This spindle sleeve sits at the heart of a rotary table and receives Morse 3 tooling from the front. Distances run from the unit's back face: the table has a 40 mm bore from 68 to 105 mm, of which a chuck plate's boss uses everything beyond 101.5 mm; a worm wheel with a 72 mm bore must be centred between 52 and 68 mm; a taper bearing with a 40 mm bore lies from 26 to 45 mm; a 3 mm thrust ring and an 11 mm nut, M35 × 1.5, follow behind it. The nut's pull, at least 1.2 kN, must pass through the bearing and draw the table on to its seat. It also carries 500 N radially, and oil must reach the bearing from above. Yearly need: 1,500.

Tapers and bearing seats must be hard and run true to one another, so the sleeve is turned from 20MnCr5, case-hardened and ground. The thread stays soft.

A 72 mm flange fills the space from 52 to 68 mm. It centres the wheel and takes four M6 screws up into the table, with their heads sunk. Reliefs 2 mm wide beside the flange let the grinding wheel run out.

The 40 mm diameter ends at 27 mm, 1 mm inside the bearing. The thrust ring therefore presses on the bearing and never on the sleeve's shoulder, which would stop the preload. The socket is 23.825 mm at its mouth, at 101 mm, and about 19.3 mm at the back, which leaves nearly 7 mm of wall under the thread. A 3 mm hole through the flange passes oil to the bearing.

CAD program (CadQuery, mm):

```python
"""Centre sleeve."""

from math import cos, radians, sin
import cadquery as cq

CAP_HOLE = {3: (3.4, 6), 4: (4.5, 8), 6: (6.6, 11), 8: (9, 14), 10: (11, 18)}  # clearance hole, counterbore
FITTED = 0.01
EDGE = 0.5
SEAT_Z = 68
RECESS_Z = 45
BEARING_T = 19
OIL_D = 3
TABLE_OILER_ANGLE = 147
SPINDLE_D, SPINDLE_Z, SPINDLE_THREAD = 40, (11, 101), (35, 1.5)
SPINDLE_FLANGE_D, SPINDLE_FLANGE_Z, SPINDLE_SCREW_R, SPINDLE_SCREW_Z, SPINDLE_TAP = 72, 52, 28, 58.5, (6, 12.5)
MORSE_D, MORSE_TAPER = 23.825, 0.0502  # Morse 3 socket
SPINDLE_SHOULDER_Z = RECESS_Z - BEARING_T + 1  # clear of the ring, so that the nut preloads the bearing against the table's seat


def polar(r, angle):
    return r * cos(radians(angle)), r * sin(radians(angle))


(back, nose), thread_d, flange = SPINDLE_Z, SPINDLE_THREAD[0], SPINDLE_FLANGE_D - FITTED
thread_r, body_r, flange_r, nose_r = thread_d / 2, SPINDLE_D / 2, flange / 2, (SPINDLE_D - FITTED) / 2
relief_r = (SPINDLE_D - 1) / 2  # grinding reliefs

sleeve = (
    cq.Workplane("XZ")
    .polyline([
        ((MORSE_D - MORSE_TAPER * (nose - back)) / 2, back),
        (thread_r - 1.2, back),
        (thread_r, back + 1.2),
        (thread_r, SPINDLE_SHOULDER_Z),
        (body_r - 1, SPINDLE_SHOULDER_Z),
        (body_r, SPINDLE_SHOULDER_Z + 1),
        (body_r, SPINDLE_FLANGE_Z - 2),
        (relief_r, SPINDLE_FLANGE_Z - 2),
        (relief_r, SPINDLE_FLANGE_Z),
        (flange_r - EDGE, SPINDLE_FLANGE_Z),
        (flange_r, SPINDLE_FLANGE_Z + EDGE),
        (flange_r, SEAT_Z - EDGE),
        (flange_r - EDGE, SEAT_Z),
        (relief_r, SEAT_Z),
        (relief_r, SEAT_Z + 2),
        (nose_r, SEAT_Z + 2),
        (nose_r, nose - 1),
        (nose_r - 1, nose),
        (MORSE_D / 2, nose),
    ])
    .close()
    .revolve(360, (0, 0, 0), (0, 1, 0))
)

# sleeve screws, counterbored from the flange's underside
underside = cq.Workplane("XY", origin=(0, 0, SPINDLE_FLANGE_Z)).transformed(rotate=(180, 0, 0))
sleeve = (
    sleeve.copyWorkplane(underside)
    .polarArray(SPINDLE_SCREW_R, -15, 360, 4)
    .cboreHole(*CAP_HOLE[SPINDLE_TAP[0]], SPINDLE_SCREW_Z - SPINDLE_FLANGE_Z)
)

# oil drop over the rollers of the spindle bearing
oil_drop = (
    cq.Workplane("XY", origin=(0, 0, SPINDLE_FLANGE_Z))
    .moveTo(*polar(SPINDLE_SCREW_R, TABLE_OILER_ANGLE))
    .circle(OIL_D / 2)
    .extrude(SEAT_Z - SPINDLE_FLANGE_Z)
)

result = sleeve.cut(oil_drop)
```
